- Ties two upright posts of a field robot's frame together at the top, and carries what is screwed down on the deck. One stands at each end of the rear bay.
- Datum: the vehicle's centreline and the frame's top plane, on which the deck lies.
- Posts: 20 mm square, inner faces 184 mm either side of the centreline, tops in the top plane.
- M5 screws come down through the deck 140 mm either side on both members, and also 165 mm to the left on the rear one. They reach up to 14.4 mm below the top plane, and nobody can hold a nut underneath.
- Worst load: 400 N upward at one of the 140 mm screws, when someone leans on the boom.
- Outdoors, dust and rain.
- 40 a year.

The member has to fill 368 mm between posts and give blind M5 threads from above. I saw it from 20 x 20 x 2 tube in S235, which welds straight to posts of the same size. The far wall's inner face is 18 mm down, so a 14.4 mm screw end stays 3.6 mm clear; in a 15 mm tube it would hit the wall.

The threads are rivet nuts in 7 mm holes through the top wall only. I drill them at 140 and 165 mm on both sides. Only five of the eight in a robot are used, but front and rear then share one drilling pattern.

The 400 N acts 44 mm from a post and bends the tube with about 15 N m. Through the drilled section that is some 28 MPa, so 2 mm of wall is ample. The holes are drilled after welding, in the frame's jig, so weld shrinkage does not move them.

CAD program (CadQuery, mm):

```python
"""Cross tube, about its middle: z points to the vehicle's left and y up, so the frame's top plane is y = 10."""

import cadquery as cq

HUB_Y = 204  # from the centreline to the posts' outer faces
TUBE, TUBE_WALL = 20, 2
RIVET_HOLE = {4: 6, 5: 7, 6: 9}
RAIL_Y = 140
MAST_SCREW_Y = 165
SIDES = (-1, 1)


def square_tube(length, size=TUBE, wall=TUBE_WALL):
    """A tube along z, centred on its length."""
    bore = size - 2 * wall
    inside = cq.Workplane("XY").box(bore, bore, length).edges("|Z").fillet(1)
    return cq.Workplane("XY").box(size, size, length).edges("|Z").fillet(wall + 1).cut(inside)


rivet_holes = (
    cq.Workplane("XZ", origin=(0, TUBE / 2, 0))
    .pushPoints([(0, s * y) for s in SIDES for y in (RAIL_Y, MAST_SCREW_Y)])
    .circle(RIVET_HOLE[5] / 2)
    .extrude(TUBE / 2)
)

result = square_tube(2 * (HUB_Y - TUBE)).cut(rivet_holes)
```
